When a dresser is slid over a floor, its feet are pushed sideways by up to 150 N at floor level, 88 mm below the case. Design one stiffening block that serves all four corners, 24,000 a year.

At the front it lies under the case in the square corner between two foot boards. A 20 mm thick rail lies above it, centred 12 mm behind the front board's inner face. The boards' upper 18 mm hide what is behind them.

At the rear it stands against the front face of a bottom rail, with one edge on the foot's inner face. The rail is 20 mm thick and runs upward from the case's lower edge. A steel weight begins 94.5 mm along the rail from the foot, so the block must end before it.

Both corners need two square edges and a flat face, so one shape can do both jobs. I use 18 mm plywood, which resists splitting whichever way the load comes. It is sawn and drilled.

The block is 90 mm long and 75 mm wide, with the outer corner cut at 45 degrees. Its 90 mm edge stops 4.5 mm short of the steel weight, and its thickness just hides behind the front boards' upper part.

Two 4.5 mm holes lie 12 mm from the long edge, at 30 and 55 mm from the square corner. At the front that puts the screws on the rail's centreline. At the rear I set the block 28 mm up the rail, so the screws enter it 16 mm above its lower edge.

The other 47 mm then backs the foot, leaving 41 mm to the floor instead of 88. Glue on the edges joins block to foot, and the screws clamp it to the rail.

The part in FreeCAD (millimetres):

```python
"""Foot block. It lies flat in a front foot, and stands as a brace between a rear foot and its rail."""

import FreeCAD as App
import Part
from FreeCAD import Vector

FOOT_T = 18
BLOCK_L = 90
BLOCK_W = 75
BLOCK_EDGE = 12
BLOCK_SCREWS = (30, 55)
BIG_CLEAR = 4.5

z0 = -FOOT_T / 2
outline = Part.makePolygon([
    Vector(0, 0, z0),
    Vector(BLOCK_L, 0, z0),
    Vector(BLOCK_L - BLOCK_W, BLOCK_W, z0),
    Vector(0, BLOCK_W, z0),
    Vector(0, 0, z0),
])
block = Part.Face(outline).extrude(Vector(0, 0, FOOT_T))

for x in BLOCK_SCREWS:
    block = block.cut(Part.makeCylinder(BIG_CLEAR / 2, FOOT_T, Vector(x, BLOCK_EDGE, z0)))

result = block
Part.show(result)
```
